Carries two pumps and their controller from an analyser's wall. Datum: pump A's axis is x = y = 0, and z runs along it toward the motor from the bracket's edge, which lies 25.5 beyond the pump's port face. Sizes in mm.
- Wall at y = −24.5; M4 screws come through it at x = −12 and 10, z = 12 and 48.
- Pumps lie against the plane x = 22, on M4 screws at y = 36 and 132.5, z = 47.5 and 77.5. Their 42.3 square motors centre on y = 0 and 96.5, z = 105 to 145.
- Controller case: x −2 to 22, y 170 to 267, z 104.7 to 177.5. It enters along +z, is stopped there and is pressed to x = 22. Its end at z = 177.5 stays open from y = 176 to 259. Holes of 4.2 in its x = −2 face, at (y, z) = (183, 114) and (250.5, 120), can take pegs.
- A 9 mm harness passes between the motors in saddles for 4.8 holes.
- The next module is 47.5 away in x.
- Module 1.5 kg, centred 105 from the wall at z = 105; 3 g any way.
- At most 0.4 kg; 1,200 a year.

Everything hangs from one end, so plate, end flange and controller cradle come from one blank with no joints between them. It is 2.5 mm aluminium 5052-H32, laser cut and bent at 2.5 mm inside radius; in steel the same shape would weigh about 1 kg.

At 3 g sideways the load is 44 N × 105 mm = 4,600 N mm. The flange's bend is 60 mm long, which gives 74 MPa, or 87 MPa with the twist from the load's height, well below yield at about 190 MPa.

The cradle's walls stand 3 mm off the case at each end. Its lips lie 3 mm in front of the case, so screws through them can press it to the plate and peg it. A strap and a tab fold over at z = 177.5 as stops and leave the sockets open. Between the motors a tab rises to z = 175 for the harness saddles. Holes for clinch nuts take the pump and wall screws, so nobody has to hold a nut behind the sheet.

CAD program (build123d, mm):

```python
"""Bracket. One blank: the plate, its end flange, the clip tabs and the controller's cradle."""

from build123d import *

PUMP_SPAN = 96.5  # axis A to axis B
MOTOR_Z = 145  # z of the motors' rear faces
M2, M3, M4 = 2, 3, 4
CLEAR = {M2: 2.4, M3: 3.4, M4: 4.5}
CLINCH_HOLE = {M3: 4.2, M4: 5.4}
SHEET = 2.5
BEND = 2.5  # inside radius
PLATE_X = 22  # inner face
TOP = 175
EDGE_R = 3
FLANGE_Y, FLANGE_LEFT, FLANGE_TOP, FLANGE_STEP = -22, -22.5, 150, 105
FLANGE_BEND_TOP = 60
SILL_A, SILL_B = 82, 102.5  # top edges beside the two motors
TAB_Y = (27, 63)
NEAR_Y, FAR_Y, LIP_X, CRADLE_Z = 167, 270, -5, 105  # inner faces and lower edge of the cradle
NEAR_LIP_END, FAR_LIP_END = 191, 244
STRAP_Y = (165.5, 175.5)
FAR_TAB_END = 261.5
CLIP_TAB_END, CLIP_TAB_Z, WINDOW_X = 151, 160, 2
SADDLE_HOLE = 4.8
SADDLES = [(157, 167.5), (58, 169), (46, 155), (46, 128)]  # y, z
SPARE_HOLE = (34, 130)
JACK_SCREWS = [(183, 168), (250.5, 169)]  # y, z; finger tight and thread-locked, they press the controller against the plate
PEG_SCREWS = [(183, 114), (250.5, 120)]  # y, z; their tips enter the lid and carry the plugs' forces
CLAMPS = JACK_SCREWS + PEG_SCREWS
HOST_NUTS = [(x, z) for x in (-12, 10) for z in (12, 48)]  # x, z; M4 clinch nuts in the end flange carry the module, with screws from outside
HOST_PLATE_HOLES = [(255, 15), (255, 45)]  # y, z; for a steady, if the analyser has one
REAR_CAP = 11
STACK = 17
FRONT_CAP = 12
HOUSING_FLANGE = 3.5
KEYHOLE_Y = 36
KEYHOLE_DROPS = (24, 54)
Z_STATOR = -REAR_CAP - STACK
Z_FRONT = Z_STATOR - FRONT_CAP
Z_HANGER = Z_FRONT - HOUSING_FLANGE
OUTER_X = PLATE_X + SHEET
CASE_TOP = TOP + BEND
PUMP_BOLTS = [(j * PUMP_SPAN + KEYHOLE_Y, MOTOR_Z + Z_HANGER - drop) for j in (0, 1) for drop in KEYHOLE_DROPS]


def outline(plane, *points):
    with BuildSketch(plane) as sketch:
        with BuildLine():
            Polyline(*points, close=True)
        make_face()
    return sketch.sketch


def rounded(plane, *points):
    """An outline whose corners (u, v, radius) are rounded."""
    with BuildSketch(plane) as sketch:
        add(outline(Plane.XY, *[p[:2] for p in points]))
        for u, v, radius in (p for p in points if len(p) == 3):
            fillet(sketch.vertices().sort_by_distance((u, v))[0], radius)
    return sketch.sketch


def bent(plane, thickness, radius, *points):
    """The section of a bent strip, along its middle line."""
    with BuildSketch(plane) as sketch:
        with BuildLine():
            FilletPolyline(*points, radius=radius + thickness / 2)
        trace(line_width=thickness)
    return sketch.sketch


def block(x, y, z):
    """A box between two values on each axis."""
    return Solid.make_box(x[1] - x[0], y[1] - y[0], z[1] - z[0], Plane((x[0], y[0], z[0])))


mid_x, mid_lip, reach = PLATE_X + SHEET / 2, LIP_X - SHEET / 2, SHEET + BEND
first, near, far = FLANGE_Y + BEND, NEAR_Y + BEND, FAR_Y - BEND
right, left, roof = PLATE_X - BEND, LIP_X + BEND, CASE_TOP + SHEET / 2
with BuildPart() as bracket:
    extrude(rounded(Plane.YZ.offset(PLATE_X), (first, 0), (far, 0), (far, TOP), (CLIP_TAB_END, TOP, EDGE_R), (CLIP_TAB_END, CLIP_TAB_Z, EDGE_R),
                    (near, CLIP_TAB_Z), (near, SILL_B), (TAB_Y[1], SILL_B, EDGE_R), (TAB_Y[1], TOP, EDGE_R), (TAB_Y[0], TOP, EDGE_R),
                    (TAB_Y[0], SILL_A, EDGE_R), (first, SILL_A, EDGE_R)), SHEET, dir=(1, 0, 0))
    # end flange
    extrude(bent(Plane.XY, SHEET, BEND, (mid_x, first + 1), (mid_x, FLANGE_Y - SHEET / 2), (right - 1, FLANGE_Y - SHEET / 2)), FLANGE_BEND_TOP, dir=(0, 0, 1))
    extrude(rounded(Plane.XZ.offset(-FLANGE_Y), (FLANGE_LEFT, 0, EDGE_R), (right, 0), (right, FLANGE_STEP), (OUTER_X, FLANGE_STEP),
                    (OUTER_X, FLANGE_TOP, EDGE_R), (FLANGE_LEFT, FLANGE_TOP, EDGE_R)), SHEET, dir=(0, -1, 0))
    # cradle walls and lips; the clip tab is lanced out of the near wall
    for wall, root, end in ((NEAR_Y - SHEET / 2, near + 1, NEAR_LIP_END), (FAR_Y + SHEET / 2, far - 1, FAR_LIP_END)):
        extrude(bent(Plane.XY.offset(CRADLE_Z), SHEET, BEND, (mid_x, root), (mid_x, wall), (mid_lip, wall), (mid_lip, end)), TOP - CRADLE_Z, dir=(0, 0, 1))
    add(block((WINDOW_X, OUTER_X), (NEAR_Y - SHEET, near), (CLIP_TAB_Z - SHEET, TOP)), mode=Mode.SUBTRACT)
    add(block((PLATE_X, OUTER_X), (NEAR_Y - reach, near), (CLIP_TAB_Z, TOP)))
    # strap and far tab, which stop the controller
    extrude(bent(Plane.XZ.offset(-near), SHEET, BEND, (mid_lip, TOP - 1), (mid_lip, roof), (left + 1, roof)), STRAP_Y[1] - near, dir=(0, 1, 0))
    extrude(rounded(Plane.XY.offset(CASE_TOP), (left, near), (left + SHEET, STRAP_Y[0]), (OUTER_X, STRAP_Y[0], SHEET), (OUTER_X, STRAP_Y[1], SHEET), (left, STRAP_Y[1])), SHEET, dir=(0, 0, 1))
    extrude(bent(Plane.YZ.offset(left), SHEET, BEND, (FAR_Y + SHEET / 2, TOP - 1), (FAR_Y + SHEET / 2, roof), (FAR_TAB_END, roof)), right - left, dir=(1, 0, 0))
    for spots, d in ((SADDLES + [SPARE_HOLE], SADDLE_HOLE), (PUMP_BOLTS, CLINCH_HOLE[M4]), (HOST_PLATE_HOLES, CLEAR[M4])):
        with BuildSketch(Plane.YZ.offset(PLATE_X)):
            with Locations(*spots):
                Circle(d / 2)
        extrude(amount=SHEET, mode=Mode.SUBTRACT)
    with BuildSketch(Plane.YZ.offset(LIP_X)):
        with Locations(*CLAMPS):
            Circle(CLINCH_HOLE[M3] / 2)
    extrude(amount=-SHEET, mode=Mode.SUBTRACT)
    with BuildSketch(Plane.XZ.offset(-FLANGE_Y)):
        with Locations(*HOST_NUTS):
            Circle(CLINCH_HOLE[M4] / 2)
    extrude(amount=SHEET, mode=Mode.SUBTRACT)

result = bracket.part
```
